Two gearmotors and both decks of a small indoor rover meet on this upright. From its centre, the decks' inner faces are at ±18.4 mm in height; each deck is 3.175 mm thick, with slots 12.7 x 3.475 mm at 0 and ±66.6 mm along. The user joins them by hand and can part them again. The gearmotors lie on the outer face, mirrored about the centre. Each has a 7.2 mm journal at 66.8 mm along, a 4 mm locating boss 2 mm high at 55.8 mm, and M3 through screws at 46.2 mm, ±8.75 mm in height. Its flat seat ends at 41 mm; from there to 16 mm, hooks and solder tags stand 1.1 mm past the seat, within ±11 mm in height, and two leads must go inward. A wheel can tip its motor against the plate with 205 N mm. We need 3,000 a year.

I cut this from 3.175 mm ABS sheet by laser: it is flat, and its snaps need a tough plastic. The body is 155 x 36.8 mm, symmetrical, so one piece serves both sides.

Three split tabs on each long edge snap into the decks. Each prong is 1.9 mm thick and bends by 0.45 mm. Reliefs 4 mm deep give it 7.5 mm of springing length, so the strain is 1.5 x 1.9 x 0.45 / 7.475² = 2.3 %. A small wedge under each barb takes up the play and draws the deck against the plate.

Two windows, 26.7 x 24 mm, clear the hooks and tags and let the leads through. They start where the motor's seat ends, so they take no support from it, and leave 6.4 mm bars above and below.

Through the journal and boss holes about 24 mm of width remains, a section modulus of 40 mm³, so the wheel's 205 N mm gives about 5 MPa.

The model, in FreeCAD:

```python
"""Side plate."""

import FreeCAD as App
import Part
from FreeCAD import Vector

INCH = 25.4
SHEET = INCH / 8
SHEET_PLAY = 0.3  # takes up the scatter of the sheet's thickness and of the cut
SLOT_LENGTH = INCH / 2
TAB_PLAY = 0.1  # along the slot, where the prongs spring
TAB_NECK = SHEET + SHEET_PLAY
TAB_HEIGHT = 6.4
TAB_NOTCH = 6.6
TAB_ROOT, TAB_STEM, TAB_ROOT_ROUND = 4, 1.9, 2  # the springy part of each prong
RELIEF_WIDTH = 1
BARB = 0.5
WEDGE, WEDGE_RISE = 0.25, 0.8  # a ramp under each barb keeps its prong bent by 0.1, so that an upright stands square and tight in one deck
BARB_LAND = 0.7
BARB_LEAD = 0.8
DECK_GAP = 36.8
SIDE_LENGTH = 155
SIDE_TAB_PITCH = 66.6
SIDE_TABS = 3
WINDOW_FROM, WINDOW_TO = 14.3, 41
WINDOW_HEIGHT = 24
SCREW_HOLE, BOSS_HOLE, JOURNAL_HOLE = 3.4, 4.6, 8
MOUNT_X = 20.6
MOUNT_PITCH = 17.5
MODULE = 0.5
STAGES = [(8, 26), (9, 35), (16, 28), (14, 30)]
PIN_X = MODULE * sum(STAGES[3]) / 2
WHEELBASE = 133.6


def snap_tab(slot, barb, wedge):
    """A barbed tab that stands on y = 0 and catches behind a deck; the wedge bears on the slot's far edge."""
    half = (slot - TAB_PLAY) / 2
    right = [(half, 0), (half, TAB_NECK - WEDGE_RISE), (half + wedge, TAB_NECK), (half + barb, TAB_NECK),
             (half + barb, TAB_NECK + BARB_LAND), (half + barb - BARB_LEAD, TAB_HEIGHT)]
    left = [(-x, y) for x, y in reversed(right)]
    points = [Vector(x, y, 0) for x, y in right + left + right[:1]]
    return Part.Face(Part.makePolygon(points)).extrude(Vector(0, 0, SHEET))


def snap_cuts(slot, notch, stem, root, root_round, relief):
    """The notch that splits a tab into two prongs, their waists, and the relief beside each, so that a thumb can snap them."""
    split = Part.makeBox(notch, 2 * TAB_HEIGHT, SHEET, Vector(-notch / 2, 0, 0))

    width = slot - TAB_PLAY - 2 * stem
    waist = Part.makeBox(width, TAB_NECK + root, SHEET, Vector(-width / 2, -root, 0))
    waist = waist.makeFillet(root_round, [e for e in waist.Edges if e.BoundBox.ZLength > SHEET / 2])

    reliefs = []
    r = RELIEF_WIDTH / 2
    for side in (-1, 1):
        x = side * (slot - TAB_PLAY + RELIEF_WIDTH) / 2
        a, b = Vector(x - r, RELIEF_WIDTH, 0), Vector(x - r, r - relief, 0)
        c, d = Vector(x + r, r - relief, 0), Vector(x + r, RELIEF_WIDTH, 0)
        outline = Part.Wire([
            Part.LineSegment(a, b).toShape(),
            Part.Arc(b, Vector(x, -relief, 0), c).toShape(),
            Part.LineSegment(c, d).toShape(),
            Part.LineSegment(d, a).toShape(),
        ])
        reliefs.append(Part.Face(outline).extrude(Vector(0, 0, SHEET)))
    return [split.fuse(waist)] + reliefs


def deck_tab_cuts():
    """The cuts of a tab that holds a deck."""
    return snap_cuts(SLOT_LENGTH, TAB_NOTCH, TAB_STEM, TAB_ROOT, TAB_ROOT_ROUND, TAB_ROOT)


plate = Part.makeBox(SIDE_LENGTH, DECK_GAP, SHEET, Vector(-SIDE_LENGTH / 2, -DECK_GAP / 2, 0))

tab = snap_tab(SLOT_LENGTH, BARB, WEDGE)
tab_cuts = deck_tab_cuts()
tabs, cuts = [], []
for angle in (0, 180):
    turn = App.Placement(Vector(0, 0, 0), App.Rotation(Vector(0, 0, 1), angle))
    for i in range(SIDE_TABS):
        x = (i - (SIDE_TABS - 1) / 2) * SIDE_TAB_PITCH
        place = (turn * App.Placement(Vector(x, DECK_GAP / 2, 0), App.Rotation())).toMatrix()
        tabs.append(tab.transformed(place))
        cuts += [c.transformed(place) for c in tab_cuts]

for side in (-1, 1):
    x = side * (WINDOW_FROM + WINDOW_TO) / 2
    width = WINDOW_TO - WINDOW_FROM
    cuts.append(Part.makeBox(width, WINDOW_HEIGHT, SHEET, Vector(x - width / 2, -WINDOW_HEIGHT / 2, 0)))
    for y in (-MOUNT_PITCH / 2, MOUNT_PITCH / 2):
        cuts.append(Part.makeCylinder(SCREW_HOLE / 2, SHEET, Vector(side * (WHEELBASE / 2 - MOUNT_X), y, 0)))
    # for the gearbox's boss
    cuts.append(Part.makeCylinder(BOSS_HOLE / 2, SHEET, Vector(side * (WHEELBASE / 2 - PIN_X), 0, 0)))
    # for its journal
    cuts.append(Part.makeCylinder(JOURNAL_HOLE / 2, SHEET, Vector(side * WHEELBASE / 2, 0, 0)))

plate = plate.multiFuse(tabs).removeSplitter()
result = plate.cut(cuts).removeSplitter()
Part.show(result)
```
